- Supports the 10 mm top plate of a cart's deck between two lengthwise beams.
- Datum: the plate's underside, on the deck's centre line.
- Beams: inner faces at ±420 mm, 100 mm deep from the datum down; the part joins them.
- The cross supports stand up to 660 mm apart along the deck.
- Load: 3 t on as little as 3 m of deck, or 1.5 t on its last half metre, so up to 9 kN on one part. It may all press at mid-span.
- Below: lifting arms come up between the beams, but not at the places set for this part. Nothing may hang lower than the beams.
- The whole deck is welded and painted. It is lifted at every station, so weight counts.
- 200 a year.

With 9 kN pressing at the middle of 840 mm, the bending is 9 × 0.84 / 4 = 1.9 kN m. A channel of 80 × 45 × 6 has a section modulus of about 22,500 mm³, so it sees 84 MPa. S235 is ample, and a stronger steel would gain nothing.

The channel stands with its web upright. Its upper flange gives the plate a 45 mm wide seat and both edges for welding. An open section can also be welded and painted on every side, which a tube cannot.

At 80 mm deep it ends 20 mm above the beams' underside, so it never becomes the deck's lowest point.

The ends are cut square to the full 840 mm between the beams and welded to their faces. With no holes or notches, the saw does all the work on 200 pieces a year.

The model, in build123d:

```python
"""Deck rib. +x points up and z runs across the deck; the origin is on the web's back at mid-depth, 40 mm below the plate's underside."""

from build123d import *

BEAM_TUBE, BEAM_X = (60, 100, 6), 450
RIB_CHANNEL = (80, 45, 6)
DECK_SPAN = 2 * BEAM_X - BEAM_TUBE[0]


def channel_section(w, h, wall):
    with BuildSketch() as section:
        Rectangle(w, h, align=(Align.CENTER, Align.MIN))
        with Locations((0, wall)):
            Rectangle(w - 2 * wall, h, align=(Align.CENTER, Align.MIN), mode=Mode.SUBTRACT)
    return section.sketch


section = channel_section(*RIB_CHANNEL)
length = DECK_SPAN
hole = 0
along = ()

with BuildPart() as bar:
    extrude(section, amount=length / 2, both=True)
    if hole:
        with Locations(*[Location((0, 0, z), (0, 90, 0)) for z in along]):
            Hole(hole / 2)

result = bar.part
```
